Design the outer cover for the shoulder hub of a robot arm, where the arm's cable enters. Take the shaft axis as datum, with x toward the elbow. The hub's flat face runs from x = −36 to 86 mm and 37.5 mm to each side, with 8 mm corners at the −36 end. It has M4 threads at x = −27, 36 and 66, y = ±29 mm. On the axis a 14 mm screw head stands 3.9 mm above the face. At x = 32, y = 0 a swivelling M20 × 1.5 cable gland passes through; its thread is 11 mm long and takes a 5 mm locknut in the hollow behind. The load is the tug of a 12 mm cable that swings as the arm moves. The hub drains, so the cover sheds mud and splash but need not seal. Yearly need: three.

Nothing here needs more than a flat plate, so the cover is laser-cut from acetal sheet, with no bends and no second set-up. Acetal does not rust and needs no coating.

The thickness comes from two neighbours. The shaft's screw head stands 3.9 mm high, so 5 mm of sheet leaves it 1.1 mm below the surface, inside a 16 mm hole that clears it by 1 mm all round. The gland's thread is 11 mm long: 5 mm of sheet and 5 mm of nut leave 1 mm to spare.

The outline follows the hub's face, 122 × 75 mm with the same 8 mm corners, so no edge overhangs to catch on things. The gland's hole is 20.2 mm, close enough to keep the gland from shifting when the cable tugs. Six 4.5 mm holes take M4 screws, and two of them lie almost beside the gland, where the pull comes in.

The part in build123d (millimetres):

```python
"""Hub cover."""

from build123d import *

CLEAR = {3: 3.4, 4: 4.5, 5: 5.5, 6: 6.6}
HUB_FRONT, HUB_REAR, HUB_HALF, HUB_R = -36, 86, 37.5, 8
HUB_SCREWS = [(x, y) for x in (-27, 36, 66) for y in (-29, 29)]
HUB_COVER_T = 5
HUB_CAP_HOLE = 16
GLAND_X = 32
GLAND_HOLE = 20.2


def hub_outline():
    with BuildSketch() as outline:
        with Locations((HUB_FRONT, 0)):
            Rectangle(HUB_REAR - HUB_FRONT, 2 * HUB_HALF, align=(Align.MIN, Align.CENTER))
        fillet(outline.vertices().group_by(Axis.X)[0], HUB_R)
    return outline.sketch


def hub_plate(t, *holes):
    """holes: each one's diameter and place along the link."""
    with BuildPart() as plate:
        extrude(hub_outline(), t)
        with Locations(HUB_SCREWS):
            Hole(CLEAR[4] / 2)
        for d, x in holes:
            with Locations((x, 0)):
                Hole(d / 2)
    return plate.part


result = hub_plate(HUB_COVER_T, (HUB_CAP_HOLE, 0), (GLAND_HOLE, GLAND_X))
```
